A robot joint's electronics sit under a plastic cap on a cast housing. The seam between them must keep out dust and splashes (IP54) and survive repeated opening.

- Housing rim: a barrel 118 mm across with a 4.5 mm wall, cut off at 24° to its cross-section.
- Gap between rim and cap when screwed down: 1.05 mm, square to the rim.
- Three M3 screws run parallel to the barrel's axis at 50 mm radius, at 55°, 180° and 305° from the rim's highest point.
- Round each screw the cap has an 11 mm post, with a 5.5 mm boss that passes through the seam into the housing.
- Under each post the housing's wall widens inward to a land, also 11 mm wide and level with the rim.
- The cap's bosses set the gap, so the seal needn't carry the screws' force.
- 100 a year.

Because the rim is cut at 24°, its true shape is an ellipse: 118 mm across and 118 / cos 24° = 129.2 mm along. The gasket is cut flat to that outline and follows the 4.5 mm wall.

Closed-cell EPDM foam, 1.5 mm thick, is squeezed to 1.05 mm, or 30%. That closes an uneven casting with little force on a plastic cap, and the foam recovers when the cap comes off. It is laser-cut from sheet, so the outline needs no die.

Three 12 mm eyes widen the ring under the posts and seal round the screws as well. Their holes are 7.2 mm, more than the boss: a 5.5 mm boss crossing at 24° is 6.0 mm long in the gasket's plane and shifts another 0.7 mm through the thickness. The eyes' centres are moved by half that shift.

CAD program (OpenSCAD, mm):

```openscad
// Elbow gasket.

$fn = 256;

cap_in = 9;
post = 11;
GASKET_T = 1.5;

r = 59;
slant = 24;
cap_screws = [55, 180, 305];

stretch = 1 / cos(slant);

module ellipse(r) {
    scale([stretch, 1]) circle(r);
}

// The flats under the cap's posts, just below the slanted rim.
module cap_spots() {
    for (angle = cap_screws)
        translate([((r - cap_in) * cos(angle) + 0.5 * GASKET_T * sin(slant)) * stretch,
                   (r - cap_in) * sin(angle)])
            children();
}

linear_extrude(GASKET_T)
    difference() {
        union() {
            difference() {
                ellipse(r);
                ellipse(r - 4.5);
            }
            cap_spots() circle(post / 2 + 0.5);
        }
        cap_spots() circle(3.6);
    }
```
